On each flank of a patrol robot, round stays of 16 mm diameter hold the side panel off the welded aluminium frame, and this part carries a stay's inner end. It sits between two upright 25 mm square tubes whose centres are 200 mm apart. Measured from the midpoint between them, the stay's axis lies 62 mm toward the rear tube; it rises outward at 3.2°, and its flat end, with an M6 thread, stops 2.5 mm outside the tubes' middle plane. A hand on the panel sends 100 N along the stay, in or out. The frame lives in rain and road spray and is powder coated after welding. 240 are needed a year.

The tubes leave 200 − 25 = 175 mm between their faces, so a flat bar spans them and is welded at both ends. A bar of the full 175 mm would have no play to drop in, so it is 174 mm long, which leaves 0.5 mm at each end; the welds fill the gaps. It is laser cut from 5 mm 6061-T6, which welds to the frame and takes the same coating.

The bar lies in the tubes' middle plane, leaning 3.2° so that the stay's end seats flat. One 6.6 mm hole, 62 mm off the middle, takes an M6 screw from behind.

The hole is only 25.5 mm from the nearer weld, which carries most of the load: 100 N x 25.5 x 149.5²/175² = 1,860 N mm. A section of 25 x 5 mm has a modulus of 104 mm³, so the stress is 18 MPa, low even for metal softened by welding. The 25 mm width matches the tubes and gives a weld of useful length.

The part in FreeCAD (millimetres):

```python
"""Stay bar."""

import FreeCAD as App
import Part
from FreeCAD import Vector

PANEL_BOLTS = [(-78, 200), (202, 200)]
TUBE = 25
STAY_BAR = (25, 5)
STAY_PLAY = 0.5  # at each end, to drop in between the tubes; the welds fill it
CLEAR = {3: 3.4, 4: 4.5, 5: 5.5, 6: 6.6, 8: 9}
AXLE_XS = (-280, 0, 280)
MODULE_BOLTS = 80

STAY_LONG = AXLE_XS[2] - MODULE_BOLTS + TUBE
STAY_MIDDLES = [(a + b) / 2 for a, b in zip(AXLE_XS, AXLE_XS[1:])]
STAY_HOLE = PANEL_BOLTS[0][0] - STAY_MIDDLES[0]


def stay_bar():
    half = STAY_LONG / 2 - TUBE - STAY_PLAY
    wide, thick = STAY_BAR
    bar = Part.makeBox(2 * half, wide, thick, Vector(-half, -wide / 2, 0))
    bar = bar.makeFillet(1, [e for e in bar.Edges if e.BoundBox.ZLength > thick / 2])
    hole = Part.makeCylinder(CLEAR[6] / 2, thick + 2, Vector(STAY_HOLE, 0, -1))
    return bar.cut(hole)


result = stay_bar()
Part.show(result)
```
